A pin is wanted that joins a finger's two drive links to its crank. There are four in each powered hand, so 600 a year.

Along the pin, measured from its middle, it passes these plates, all with 3.0 mm reamed holes: a 2 mm bone from -1.55 to 0.45, 1 mm side plates with inner faces at ±1.65, and the 1 mm links with inner faces at ±3. The links turn on it through about 100° each time the finger closes, greased. They must not come off sideways, and the finger must come apart again for repair from the outside.

In the worst push the links pull with 700 N each, both the same way, against the plates. There is room to 6 mm on each side of the middle, and for heads up to 4.5 mm across. Dust gets to it.

Each link pulls 1.35 mm outside the middle of its side plate: 700 N x 1.35 mm = 0.95 N m in a 3 mm pin. To come apart it needs a head on one end and a screw in the other, and the M2 thread hollows it just where it is bent. The section modulus there is about 2.0 mm³, so it bears some 460 MPa. Tempered 42CrMo4 stands that; bronze would not.

It is turned from bar in one piece with its head, and blackened. The shank is 2.97 mm, which runs in the 3.0 mm holes. It is 8.2 mm long under the head, so the links keep 0.1 mm of play on each side when the screw is tight.

The head is 4 mm across and 1.4 mm thick. A 1.5 mm hexagon socket in it holds the barrel while its screw is turned. The thread is 3.6 mm deep.

The model, in CadQuery:

```python
"""Crank barrel."""

import cadquery as cq

LINK_THICK = 1
PIVOT_D = 3
PIVOT_PLAY = 0.03
PIVOT_HEAD_D = 4
PIVOT_HEAD = 1.4
BARREL_KEY = (1.5, 1.4)
BARREL_PILOT = 1.8
PIN_THREAD = 3.6
PULL_X = 3
CRANK_SEAT = PULL_X + LINK_THICK + 0.1


def turned(profile):
    """A solid about z from its half section, [(radius, z), ...]."""
    return cq.Workplane("XZ").polyline(profile).close().revolve(360, (0, 0), (0, 1))


def barrel_profile(grip, stock=0):
    """A pivot, its head under z = 0. stock: what is left on its shank for grinding."""
    r, head = (PIVOT_D - PIVOT_PLAY) / 2 + stock, PIVOT_HEAD_D / 2
    return [(0, -PIVOT_HEAD), (head - 0.3, -PIVOT_HEAD), (head, 0.3 - PIVOT_HEAD), (head, 0), (r, 0), (r, grip - 0.2 - stock), (r - 0.2 - stock, grip), (0, grip)]


grip = 2 * CRANK_SEAT
thread_depth = PIN_THREAD

# a key holds the barrel while its screw is turned
key = (
    cq.Workplane("XY", origin=(0, 0, -PIVOT_HEAD))
    .polygon(6, BARREL_KEY[0], circumscribed=True)
    .extrude(BARREL_KEY[1])
    .rotate((0, 0, 0), (0, 0, 1), 30)
)

result = (
    turned(barrel_profile(grip))
    .faces(">Z").workplane().hole(2, thread_depth)
    .cut(key)
    .faces("<Z").workplane().hole(BARREL_KEY[0] - 0.01, BARREL_PILOT)
)
```
